Behind the front bearing of a flameproof motor we need a part that clamps the bearing and stops flame on its way to the shaft's outer end. Zero is the bearing's rear face. The bearing is 15 × 35; only its outer ring may be touched, and it stands 0.2 proud of its seat. The cast-iron bracket round it has a 55 H7 bore reaching back to 15. Three M4 screws come through the bracket on radius 22.5 at 60, 180 and 300°, and reach 6 in.

The steel shaft is 19.7 h7 here; a collar of 23 begins at 45. Flame rules allow a shaft gap of 0.4 on the diameter over at least 25, and ask 12.5 for a fixed joint. The shaft can pull back with 70 N, and an explosion behind the part reaches 10 bar. Yearly need: 500.

Two flame paths decide the shape. Because the bearing stands proud, the flat face beside the bracket's bore stays open and cannot count. The rim must be a full path by itself: 14.5 long, 13.5 after its chamfers, with 0.03 of play, which also centres the shaft's gap.

For the shaft, a 20 mm bore leaves 0.30. A hub 28 across makes the part 28 long, and 25.9 of that counts. It ends well before the collar.

A recess 30 across and 1.5 deep clears the inner ring, so only the outer one is pressed. The three threads are blind, since a through hole would let flame round the rim.

It is turned from grey iron bar, which expands with the bracket and keeps the fine fit. Both flame paths are cut in one chucking so that they run true to each other.

CAD program (build123d, mm):

```python
"""Bearing cap. Clamps the front bearing's outer ring, and forms the flame paths to bracket and shaft."""

import math
from build123d import *

LEAD_IN = 0.5
PITCH = {3: 0.5, 4: 0.7, 5: 0.8, 24: 1.5}
SPARE_THREADS = 3  # past a screw's tip: the tap's lead of two, and the free one that IEC 60079-1 asks for
CAP_SCREW_R = 22.5
CAP_SCREW_ANGLES = (60, 180, 300)
CAP_SCREW_Y = 9
CAP_SCREW_LONG = 20
FRONT_BEARING = (15, 35, 11)  # 6202
FRONT_BEARING_Y = 12
FRONT_RELIEF_D = 30  # clears the inner ring
CAP_D = 55
CAP_PLAY = 0.03  # on the diameter: the rim centres the shaft's flame gap
CAP_RIM = 14.5  # a flame path by itself, with no flat face beside it
CAP_Y = FRONT_BEARING_Y + FRONT_BEARING[2]
CAP_HUB_D = 28
CAP_LONG = 28
CAP_RELIEF = 1.5
FRONT_LAND_D = 20  # the cap's bore; the shaft's 19.7 in it is also the 6202's shoulder, 19.2 at least


def polar(radius, angle):
    return radius * math.cos(math.radians(angle)), radius * math.sin(math.radians(angle))


def ring_of(radius, angles):
    return [polar(radius, a) for a in angles]


def across(y):
    """The plane across the motor's axis at y; it looks toward the shaft's end."""
    return Plane.XZ.offset(-y)


def tap_depths(size, engaged):
    """Depth of the thread and of the drilled hole for a screw that goes in so far."""
    thread = engaged + SPARE_THREADS * PITCH[size]
    return thread, thread + 1.6 * PITCH[size]


def tapped_hole(size, engaged):
    """A blind thread at its major diameter, with the drilled hole and its point beyond; its mouth is at the origin, and it runs along -z."""
    thread, drilled = tap_depths(size, engaged)
    core = (size - PITCH[size]) / 2
    point = core / math.tan(math.radians(70))
    return revolve(half_section([(0, 0), (size / 2, 0), (size / 2, -thread), (core, -thread), (core, -drilled), (0, -drilled - point)], Plane.XZ), Axis.Z, mode=Mode.PRIVATE)


def broken(corners):
    """The points of a contour; a corner with a third number is chamfered by so much."""
    points = []
    for k, (r, s, *chamfered) in enumerate(corners):
        if not chamfered:
            points.append((r, s))
            continue
        for r1, s1, *_ in (corners[k - 1], corners[(k + 1) % len(corners)]):
            share = chamfered[0] / math.hypot(r1 - r, s1 - s)
            points.append((r + (r1 - r) * share, s + (s1 - s) * share))
    return points


def half_section(corners, plane=Plane.XY):
    """The face that a round piece is revolved from: (radius, place along the axis)."""
    return Face(Wire.make_polygon([plane.from_local_coords(p) for p in broken(corners)]))


CAP_OUTSIDE = [
    (CAP_D / 2 - CAP_PLAY / 2, 0, LEAD_IN), (CAP_D / 2 - CAP_PLAY / 2, CAP_RIM, LEAD_IN), (CAP_HUB_D / 2, CAP_RIM), (CAP_HUB_D / 2, CAP_LONG, LEAD_IN),
]
CAP_BORE = [(FRONT_RELIEF_D / 2, 0), (FRONT_RELIEF_D / 2, CAP_RELIEF), (FRONT_LAND_D / 2, CAP_RELIEF, 0.3), (FRONT_LAND_D / 2, CAP_LONG, 0.3)]
CAP_SCREW_IN = CAP_SCREW_Y + CAP_SCREW_LONG - CAP_Y

thread = tapped_hole(4, CAP_SCREW_IN)
with BuildPart() as cap:
    revolve(half_section(CAP_OUTSIDE + CAP_BORE[::-1]), Axis.Y)
    with Locations(across(0)), Locations(*ring_of(CAP_SCREW_R, CAP_SCREW_ANGLES)):
        add(thread, mode=Mode.SUBTRACT)

result = cap.part
```
